- Holds a satellite receiver with compass on top of a drone's hood, where it is the highest thing on the aircraft.
- Receiver: a round puck, 59 mm across and 12 mm high, stuck down by its flat base. Its cable leaves from the middle of the base, with a small plug on it.
- Hood: a flat round top, 75 mm across and open in the middle, with three M3 threads on a 74 mm circle at 90, 210 and 330 degrees.
- The puck must be kept from being knocked sideways, with a clear view of the sky.
- The piece itself must be neither magnetic nor conducting.
- Sun and rain. 30 a year.

Compass and antenna rule out metal and carbon, and 30 a year rules out a mould. PA12 printed from powder suits both, and it prints with the fingers up.

The base is a 3 mm disc, 75 mm across to match the hood. The screws sit on a 74 mm circle, almost at its edge, so three round lobes of 8 mm carry them. That keeps their heads outside the puck.

Adhesive holds the puck down; three fingers take the knocks. Each is 6 mm thick and 15 mm wide, and stands 0.3 mm off the puck. They are 13.5 mm high, 1.5 mm above it, so something flat that comes down on top meets the fingers first. A knock from the side between two fingers lands on the puck, and the finger opposite stops it after 0.3 mm. They stand midway between the screws and leave the top open to the sky. A 14 mm hole in the middle passes the cable with its plug on.

CAD program (CadQuery, mm):

```python
"""Receiver cradle."""

import math
import cadquery as cq

M3_CLEAR = 3.4
BOSS_D = 8
PLAY = 0.3
CRADLE_D = 75
CRADLE_T = 3
CRADLE_BOLT_CIRCLE = 74
CRADLE_HOLE = 14
FINGER = (6, 15, 13.5)
GNSS_D = 59


def on_arm(angle, along, side=0):
    """The point in plan that lies so far from the centre in the direction of angle, and so far to the left of that line."""
    c, s = math.cos(math.radians(angle)), math.sin(math.radians(angle))
    return (along * c - side * s, along * s + side * c)


CRADLE_SCREWS = [on_arm(a, CRADLE_BOLT_CIRCLE / 2) for a in (90, 210, 330)]

plate = (
    cq.Workplane("XY")
    .circle(CRADLE_D / 2)
    .extrude(CRADLE_T)
    .pushPoints(CRADLE_SCREWS)
    .circle(BOSS_D / 2)
    .extrude(CRADLE_T)
    .faces(">Z")
    .workplane(origin=(0, 0, 0))
    .hole(CRADLE_HOLE)
    .pushPoints(CRADLE_SCREWS)
    .hole(M3_CLEAR)
)

fingers = (
    cq.Workplane("XY", origin=(0, 0, CRADLE_T))
    .polarArray(GNSS_D / 2 + PLAY + FINGER[0] / 2, 30, 360, 3)
    .rect(*FINGER[:2])
    .extrude(FINGER[2])
    .edges("|Z")
    .fillet(1)
    .edges(">Z")
    .chamfer(0.5)
)

result = plate.union(fingers)
```
